Background: the tool rotation of a robot is geared down by two belts in series. This part joins the wheel of the first belt to the pinion of the second, and hangs from two bearings above them.

Heights from the lower bearing's underside:
- Two bearings 12 × 24 × 6, with a 12 mm spacer between them and a 3 mm spacer on top. The inner rings are 15.8 mm across.
- Bought pinion: bore 10, from -34.85 to -8.65, with two M4 set screws at -12.4, 90° apart. Its belt pulls sideways with up to 250 N at -25.5.
- Wheel: bore 8, 11 mm long, top at -35; it goes on last, from below.
- Torque 2 N m, reversing.
- A pad at -46.7 carries the assembly until the bearings are in. Afterwards it must run clear.
- Yearly need: 3,000.

Everything below the bearings goes on from the lower end, so the diameters step down that way: a 15 mm collar, a 10 mm seat for the pinion, then 8 mm for the wheel. It is turned from C45.

The collar stops the pinion below and the bearing above, and at 15 mm it touches only the inner ring. The wheel is pressed over a knurl of 8.02 mm up to a shoulder at -35, which leaves the pinion 0.15 mm free. A flat 0.5 mm deep takes one of the pinion's set screws, so reversing torque can't work it round.

The 12 mm journal has a circlip groove at +27, right above the spacers. The foot ends at -46, so the shaft hangs 0.7 mm clear of its pad.

Bending where the 10 mm seat meets the collar: 250 N × 16.9 mm / 98 mm³ = 43 MPa, low for C45.

The model, in build123d:

```python
"""Idler shaft. The idler pulley is pressed over a knurl, up to a shoulder. The lower bearing's underside is at z = 52."""

import math
from build123d import *

LEAD_IN = 0.5
SHAFT_FLAT = 0.5
ROLL_BELT = dict(big=80, small=20, teeth=117, width=15, z=26.5, centres=96.2, angle=188.4)
IDLER_PULLEY_H = 11
RIM_T = 1.2
HUB_L = 7.5
BELT_PLAY = 1.3
IDLER_FOOT, IDLER_KNURL_D, IDLER_SEAT_D, IDLER_COLLAR_D, IDLER_BEARING_Z, IDLER_TOP, IDLER_PRESS = 6, 8, 10, 15, 52, 83, 0.02
CLIP_SPACER = 3
BEARING_BORE = 12
BEARING_W = 6
BEARING_GAP = 12
CUT = Mode.SUBTRACT


def rounded(corners):
    """A polygon through (x, y) or (x, y, radius)."""
    points, path = [Vector(*c[:2]) for c in corners], []
    for k, (corner, p) in enumerate(zip(corners, points)):
        a, b = (points[k - 1] - p).normalized(), (points[(k + 1) % len(points)] - p).normalized()
        radius, half = corner[2] if len(corner) > 2 else 0, math.radians(a.get_angle(b)) / 2
        path.append((p + a * radius / math.tan(half), p + (a + b).normalized() * radius * (1 / math.sin(half) - 1), p + b * radius / math.tan(half)) if radius else (p,))
    return closed(path)


def closed(path):
    """A face from corners (one point) and arcs (three points), joined by lines."""
    edges = []
    for here, after in zip(path, path[1:] + path[:1]):
        if len(here) == 3:
            edges.append(Edge.make_three_point_arc(*here))
        if (Vector(here[-1]) - Vector(after[0])).length > 1e-6:
            edges.append(Edge.make_line(here[-1], after[0]))
    face = Face(Wire(edges))
    return face if face.normal_at().Z > 0 else Face(Wire([e.reversed() for e in edges[::-1]]))


def turned(*profile, at=(0, 0), mode=Mode.ADD):
    """Revolves (radius, z) corners about an upright axis."""
    revolve(Pos(*at) * (Plane.XZ * rounded(profile)), Axis((*at, 0), (0, 0, 1)), mode=mode)


def block(x0, x1, y0, y1, z0, z1, mode=Mode.ADD):
    with Locations(((x0 + x1) / 2, (y0 + y1) / 2, (z0 + z1) / 2)):
        Box(abs(x1 - x0), abs(y1 - y0), abs(z1 - z0), mode=mode)


PINION_Z = ROLL_BELT["z"] - (ROLL_BELT["width"] + BELT_PLAY) / 2 - RIM_T
PINION_TOP = 2 * ROLL_BELT["z"] - PINION_Z + HUB_L
CLIP_Z = IDLER_BEARING_Z + 2 * BEARING_W + BEARING_GAP
SHAFT_CLIP_Z = CLIP_Z + CLIP_SPACER
SHAFT_GROOVE = (11.5, 1.1)
IDLER_FLAT = (PINION_TOP - HUB_L, PINION_TOP)

knurl, shoulder = (IDLER_KNURL_D + IDLER_PRESS) / 2, IDLER_FOOT + IDLER_PULLEY_H
seat, collar, journal, groove = IDLER_SEAT_D / 2, IDLER_COLLAR_D / 2, BEARING_BORE / 2, SHAFT_GROOVE[0] / 2
with BuildPart() as shaft:
    turned((0, IDLER_FOOT), (knurl - LEAD_IN, IDLER_FOOT), (knurl, IDLER_FOOT + LEAD_IN), (knurl, shoulder), (seat, shoulder),
           (seat, PINION_TOP), (collar, PINION_TOP), (collar, IDLER_BEARING_Z), (journal, IDLER_BEARING_Z),
           (journal, SHAFT_CLIP_Z), (groove, SHAFT_CLIP_Z), (groove, SHAFT_CLIP_Z + SHAFT_GROOVE[1]), (journal, SHAFT_CLIP_Z + SHAFT_GROOVE[1]),
           (journal, IDLER_TOP - LEAD_IN), (journal - LEAD_IN, IDLER_TOP), (0, IDLER_TOP))
    block(seat - SHAFT_FLAT, seat, -seat, seat, IDLER_FLAT[0], IDLER_FLAT[1] - 1, CUT)

result = shaft.part
```
